Two ball bearings, 17 x 40 x 12, sit on the output shaft of a small gearhead, with 19 mm between their facing sides. Something has to keep their inner rings at that distance while the shaft turns at up to 429 rpm.

The shaft measures 17.01 mm there. The inner rings are about 24 mm outside, and anything larger would rub on the bearings' seals. A fixed circlip with a 34.7 mm opening surrounds the shaft between the bearings. The belt pulls square to the shaft, so the axial force is small. The space is greased and closed. The part must slide on by hand after the first bearing is pressed home. Quantity: 3,000 a year.

Only the inner rings may be touched, and the force is light, so a plain sleeve does the job. It is turned from tube in free-cutting 11SMnPb30, which needs no hardening here.

The length is 19 mm, and it is the one size that sets the bearings' spacing. The bore is 17.1 mm, 0.09 mm over the shaft, so the sleeve slides on without scraping the bearing seat. The outside is 22 mm, about 1 mm inside the inner rings' edge all round, and more than 6 mm clear of the circlip. All edges are broken by 0.3 mm, which leaves a flat face 1.85 mm wide against each ring and keeps burrs from tilting it.

CAD program (build123d, mm):

```python
"""Inner spacer."""

from build123d import *

EDGE = 0.3
BEARING_SPACER_L = 19
INNER_SPACER = (17.1, 22)


def contour(steps, start=0, inside=False, edge=EDGE):
    """(radius, z) along a row of steps, with a lead-in chamfer on each outer corner."""
    way, points = -1 if inside else 1, []
    for k, (d, end) in enumerate(steps):
        rises = [way * (d - steps[j][0]) / 2 if 0 <= j < len(steps) else 2 * edge for j in (k - 1, k + 1)]
        first, last = [min(edge, round(rise / 2, 1)) if rise > 0.15 else 0 for rise in rises]
        points += [(d / 2 - way * first, start), (d / 2, start + first)] if first else [(d / 2, start)]
        points += [(d / 2, end - last), (d / 2 - way * last, end)] if last else [(d / 2, end)]
        start = end
    return points


def bore(steps, start=0):
    return contour(steps, start, inside=True)


def half_section(outside, inside=None):
    inside = inside or [(0, outside[0][1]), (0, outside[-1][1])]
    with BuildSketch(Plane.XZ) as half:
        Polygon(*outside, *inside[::-1], align=None)
    return half.sketch


def make_sleeve(bore_d, outer_d, length):
    """A turned ring with broken edges."""
    with BuildPart() as sleeve:
        revolve(half_section(contour([(outer_d, length)]), bore([(bore_d, length)])), Axis.Z)
    return sleeve.part


result = make_sleeve(*INNER_SPACER, BEARING_SPACER_L)
```
